A loose screen in the inlet of a vacuum pump keeps objects out of the rotor. This ring holds the screen in place when the pump hangs upside down. Heights are above the ledge on which the screen lies.

- Inlet: 142 mm bore, with a groove 143 mm across from 0.4 to 2.4 mm.
- Screen: 141.5 mm across, 0.4 mm thick, about 17 g, perforated within 135 mm.
- Below the ledge the pump's opening is 138 mm across; shade it as little as possible.
- The chamber's flange closes the inlet 8 mm above the ledge.
- Users take the ring out with bare or gloved fingers, wash it and put it back, again and again.
- It sees high vacuum and baking at 120 °C.
- 600 a year are needed.

It has to hold only the screen's weight, about 0.2 N, but must come out without a tool. A sprung hoop does both. I bend it from 2 mm wire of hard 301, which springs back after each removal and can be washed without rusting.

Seated, the hoop is 143 mm across outside, so it reaches 0.5 mm into the groove. Its inside of 139 mm leaves the 138 mm opening free. It covers 340°, and both ends turn inward as tabs that reach 10 mm in from the wire's centreline, enough for two fingertips.

The tabs then stand about 11 mm apart. To pass the 142 mm bore the hoop must shrink by 1 mm, which takes roughly π × 1 = 3.1 mm of pinching.

A hoop bent to the groove's own 143 mm would have no spring left there, and one bent 1 mm small would drop out with the screen. So I bend it to 146 mm across outside; in the groove it takes the shape of the model and presses outward. Free, its tabs stand about 19 mm apart, and closing them fully gives 2 × 193,000 × 1 × 19 / (3π × 72²) = 150 MPa, which hard 301 bears without setting.

The tabs' cut ends lie right where the fingers pinch, and sharp edges there would cut skin and gloves. I round them by 0.5 mm.

The model, in CadQuery:

```python
"""Screen ring, as it sits in the groove. Origin on the inlet's axis at the wire's mid-height, 1.4 mm above the ledge."""

import math

import cadquery as cq

RING_WIRE, RING_GROOVE_D, RING_ARC, RING_BEND, RING_TAB = 2, 143, 340, 4, 6
EDGE = 0.5

# Keeps the screen in when the pump stands upside down on its chamber, and comes out when its two tabs are pinched
# Drawn seated; the same length of wire is bent to 146 across outside when free, so that it presses outward in the groove
r = (RING_GROOVE_D - RING_WIRE) / 2
mid, end = math.radians(RING_ARC / 2), math.radians(RING_ARC)
hoop = (
    cq.Workplane("XY")
    .moveTo(r - RING_BEND - RING_TAB, -RING_BEND)
    .lineTo(r - RING_BEND, -RING_BEND)
    .tangentArcPoint((r, 0), relative=False)
    .threePointArc(
        (r * math.cos(mid), r * math.sin(mid)),
        (r * math.cos(end), r * math.sin(end)),
    )
    .tangentArcPoint(
        (
            (r - RING_BEND) * math.cos(end) - RING_BEND * math.sin(end),
            (r - RING_BEND) * math.sin(end) + RING_BEND * math.cos(end),
        ),
        relative=False,
    )
    .polarLine(RING_TAB, RING_ARC + 180)
)

result = (
    cq.Workplane("YZ", origin=(r - RING_BEND - RING_TAB, -RING_BEND, 0))
    .circle(RING_WIRE / 2)
    .sweep(hoop)
    .faces("%PLANE")
    .edges()
    .fillet(EDGE)  # the cut ends, which fingers pinch
)
```
